Lowering this handle through 90 degrees draws a 4 kg heating unit the last 9 mm onto its connector and locks it there, and raising it pushes the unit out as far; 2,400 are needed a year. From the pivot axis and the unit's middle (y toward the connector), it turns on 5 mm shoulders on flanks at x ±96, with 2 mm of washers inside it; the unit's rear face lies at y −10, and the bay's walls leave x ±102. Fixed 5 mm pins with their tips at x ±97.5 stand at y 14, level with the pivot, when the unit is docked, and must come free beyond the 9 mm; a sprung 3 mm ball on the +x flank, 24 mm below the pivot, marks both end positions, and the hand gives at most 50 N in use; the grip must bear 100 N.

Two cam slots turn the swing into a 9 mm pull. One strip of 3 mm S355, laser-cut and bent to a U, forms both arms and the grip, so the slots move together.

- Each slot keeps a radius of 14 mm for the first 12 degrees, so a pull on the docked unit cannot turn the handle. It then widens to 23 mm over 78 degrees, or 6.6 mm a radian.
- The grip is about 33 mm from the pivot, so 50 N becomes 50 x 33 / 6.6 = 250 N before friction, half on each pin. Friction of 0.2 at the pins leaves about 140 N.
- The slots are 6 mm wide where they lock and about 5.5 mm along the slope, for 5 mm pins, and open at the end to release them.
- The grip is 13 mm high at mid-span: 100 x 199 / 4 / 19.5 mm³ = 255 MPa. S355 yields at 355 MPa, a reserve of 1.4; mild steel of 140 MPa would bend.
- The grip's middle stands 3.5 mm off the unit to give fingertips an edge.
- Two 2 mm holes in one arm catch the ball, locked and released.

The part in CadQuery (millimetres):

```python
"""Handle. The pivot axis lies at y -78, z 125, and the unit's middle at x 0."""

import math
import cadquery as cq

THICK = 3
GAP = 0.2
BACK = -88
HANDLE_AT, HANDLE_W, HANDLE_SWING, CAM_R, PIN_D = (-78, 125), 101, 90, 14, 5
CAM_RISE = 9
CAM_DWELL = 12
CAM_OUTSIDE = 30
DETENT_R = 24
DETENT_D = 2
DETENT_AT = (HANDLE_AT[0], HANDLE_AT[1] - DETENT_R)
PLAY = 0.5


def mirrored(half):
    """A symmetric run of points from its right half."""
    return [(-a, b) for a, b in reversed(half)] + half


def bent_loop(middle, t, width):
    """Closed band of sheet of thickness t, bent along its middle line with an inside radius of t."""
    loop = cq.Wire.makePolygon(middle, close=True)
    loop = loop.fillet2D(t + t / 2, loop.Vertices())
    walls = loop.offset2D(t / 2) + loop.offset2D(-t / 2)
    return cq.Workplane("XY").newObject(walls).toPending().extrude(width)


side, bar, half, low = HANDLE_W - THICK / 2, BACK - THICK / 2, PIN_D / 2 + PLAY, 90
y, z = HANDLE_AT


def polar(radius, angle):
    a = math.radians(angle)
    return y + radius * math.cos(a), z + radius * math.sin(a)


def flank(out, *angles):
    return [polar(CAM_R + out + CAM_RISE * max(0, angle - CAM_DWELL) / (HANDLE_SWING - CAM_DWELL), angle) for angle in angles]


# the band closes in front of the cams, where the side profile trims it open
far = y + CAM_OUTSIDE + 10
band = bent_loop(
    mirrored([(46, bar - 3.5), (65, bar), (side, bar), (side, far)]), THICK, 70
).translate((0, 0, low))

# the slot's outer flank draws the module in, its inner one pushes it out; the dwell locks it
cams = (
    cq.Workplane("YZ")
    .polyline([
        polar(CAM_OUTSIDE, -60), (y + 8, low), (-100, low), (-100, 115),
        (y - 7, 115), (y - 7, z + 3), *flank(-half, 98),
    ])
    .threePointArc(*flank(-half, 55, CAM_DWELL))
    .threePointArc(*flank(-half, 4, -3))
    .threePointArc(polar(CAM_R, -15), *flank(half, -3))
    .threePointArc(*flank(half, 4, CAM_DWELL))
    .threePointArc(*flank(half, 45, 78))
    .lineTo(*polar(CAM_OUTSIDE - 2, 83))
    .lineTo(*polar(CAM_OUTSIDE, 83))
    .threePointArc(polar(CAM_OUTSIDE, 0), polar(CAM_OUTSIDE, -60))
    .close()
    .extrude(HANDLE_W + 1, both=True)
)

notch = (
    cq.Workplane("XZ", origin=(0, BACK + 1, 0))
    .polyline(mirrored([(43, 103), (66, 116)]))
    .close()
    .extrude(12)
)

pin = (
    cq.Workplane("YZ", origin=(-HANDLE_W, 0, 0))
    .pushPoints([HANDLE_AT])
    .circle(PIN_D / 2 + GAP)
    .extrude(2 * HANDLE_W)
)

# the ball clicks in, locked and released
detents = (
    cq.Workplane("YZ", origin=(HANDLE_W, 0, 0))
    .pushPoints([DETENT_AT, polar(DETENT_R, HANDLE_SWING - 90)])
    .circle(DETENT_D / 2)
    .extrude(-THICK)
)

result = band.intersect(cams).cut(notch).cut(pin).cut(detents)
```
